The front of a dry cabinet's acrylic chamber needs a frame that joins its panels, gives the door's gasket a flat face and carries two hinges and two latches. Measured from the middle of its foot, on the deck, the box behind is 296 mm wide outside and 286 mm inside, with its floor at 7 mm and its top at 509 mm; the gasket's 4.5 mm strip lands within 304 mm of width and from 18 to 503 mm of height; the door is 312 mm wide and reaches from 4 to 517 mm of height; hinges (left) and latches (right) sit on its sides and on the frame's, which must lie flush with them, and have M3 screws 8 mm above and below 107 and 414 mm, 10.8 and 21.8 mm behind the gasket's face, in nut plates 26×5.5×3 mm; side trims begin 28.8 mm behind that face. Shelves 283 mm wide pass through, the gasket pushes with up to 70 N, the door weighs about 1.1 kg, and 1,000 are made yearly.

Sealing face, panel joint and fitting seats come out of one mould, which 1,000 a year justifies. ABS takes solvent cement together with acrylic. Face and skirt are 3 mm thick, with 0.5° of draft.

The window is 286 × 470 mm. It is as wide as the chamber, so a 283 mm shelf passes, and it stays inside the gasket's strip by 4.5 mm at the sides and bottom and 1.5 mm at the top. Its lower edge stands 20 mm above the chamber's floor.

The panels butt against the back of the face. A rib 2.5 mm high runs round their sides and top with 0.7 mm of play and places them while the cement sets. The skirt, 28.8 mm deep overall, hides the joint and meets the trims.

A drafted wall would tilt hinges and latches, so each gets a flat seat 36 mm high. Behind it, two ribs and a ledge hold the nut plate in line with its holes. The side holes need slides in the mould.

The part in CadQuery (millimetres):

```python
"""Front frame."""

import math

import cadquery as cq

BASE_H = 126
FOOT_H = 7
DECK_Z = FOOT_H + BASE_H
M3_CLEAR = 3.4
HEIGHT, FRAME_W, WALL, DRAFT, EDGE_R = 650, 312, 3, 0.5, 2
SIDE_X = FRAME_W / 2
DOOR_H = 513
DOOR_T = 14
MID_Z = HEIGHT - DOOR_H / 2
DOOR_GAP = 3.2
FRONT_Y = DOOR_T + DOOR_GAP
FRONT_END = 46
FRONT_WINDOW = (286, 160, 630)
SEAT_H, RIB_T, PANEL_PLAY = 36, 1.6, 0.7  # flat seats for hinges and latches; ribs, and their play on the panels
PANEL_T, PANEL_X = 5, 143
OUTER_X = PANEL_X + PANEL_T
FLOOR_Z, CEILING_Z = 140, 637
FITTING_PITCH, SCREW_PITCH = 307, 16
HINGE_SCREW_Y = 28
LATCH_SCREW_Y = 39
PLATE_W, PLATE_H, PLATE_T, PLATE_PLAY = 5.5, 26, 3, 0.3


def rounded_block(width, height, radius, origin, amount, taper):
    """A drafted block with rounded corners, extruded along z from its origin."""
    profile = cq.Sketch().rect(width, height).vertices().fillet(radius)
    return cq.Workplane("XY", origin=origin).placeSketch(profile).extrude(amount, taper=taper)


def frame_shell(height, depth, seats=()):
    """A moulded face with a drafted skirt, z from the face into the skirt, y downward from the door's middle."""
    middle = (0, (height - DOOR_H) / 2, depth)
    shell = rounded_block(FRAME_W, height, WALL, middle, -depth, DRAFT).faces("<Z").edges().fillet(EDGE_R)
    cavity = (
        rounded_block(FRAME_W - 2 * WALL, height - 2 * WALL, 1.5, middle, WALL - depth, DRAFT)
        .faces("<Z").edges().fillet(WALL / 4)
    )
    shell = shell.cut(cavity)

    fittings = (-FITTING_PITCH / 2, FITTING_PITCH / 2)
    for side, z in seats:
        pads = (
            cq.Workplane("XY", origin=(side * (SIDE_X - 0.5), 0, EDGE_R))
            .pushPoints([(0, y) for y in fittings])
            .box(1, SEAT_H, depth - EDGE_R, centered=(True, True, False))
        )
        screws = (
            cq.Workplane("YZ", origin=(side * SIDE_X, 0, 0))
            .pushPoints([(y + dy, z) for y in fittings for dy in (-SCREW_PITCH / 2, SCREW_PITCH / 2)])
            .circle(M3_CLEAR / 2)
            .extrude(WALL + 1, both=True)
        )
        shell = shell.union(pads).cut(screws)

        end = (PLATE_H + 2 * PLATE_PLAY + RIB_T) / 2
        for top, places in ((z + PLATE_W / 2, (-end, end)), (z - PLATE_W / 2, (0,))):  # the nut plate's pocket: two ends and a ledge
            spread = 2 * (top - WALL) * math.tan(math.radians(DRAFT))
            ribs = (
                cq.Workplane("XY", origin=(side * (SIDE_X - WALL - 1), 0, WALL))
                .pushPoints([(0, y + dy) for y in fittings for dy in places])
                .rect(PLATE_T + 2 + spread, RIB_T + spread)
                .extrude(top - WALL, taper=DRAFT)
            )
            shell = shell.union(ribs)
    return shell


FRONT_SEATS = ((-1, HINGE_SCREW_Y - FRONT_Y), (1, LATCH_SCREW_Y - FRONT_Y))
depth = FRONT_END - FRONT_Y

width, low, high = FRONT_WINDOW
top = CEILING_Z + PANEL_T + PANEL_PLAY

# rib that locates the panels
panel_rib = (
    cq.Workplane("XY", origin=(0, MID_Z - top - RIB_T, WALL))
    .box(2 * (OUTER_X + PANEL_PLAY + RIB_T), top - FLOOR_Z + RIB_T, 2.5, centered=(True, False, False))
    .cut(
        cq.Workplane("XY", origin=(0, MID_Z - top, WALL))
        .box(2 * (OUTER_X + PANEL_PLAY), top - FLOOR_Z, 2.5, centered=(True, False, False))
    )
)
window = rounded_block(width, high - low, 2, (0, MID_Z - (low + high) / 2, 0), WALL, 2 * DRAFT)

result = frame_shell(HEIGHT - DECK_Z, depth, FRONT_SEATS).union(panel_rib).cut(window)
```
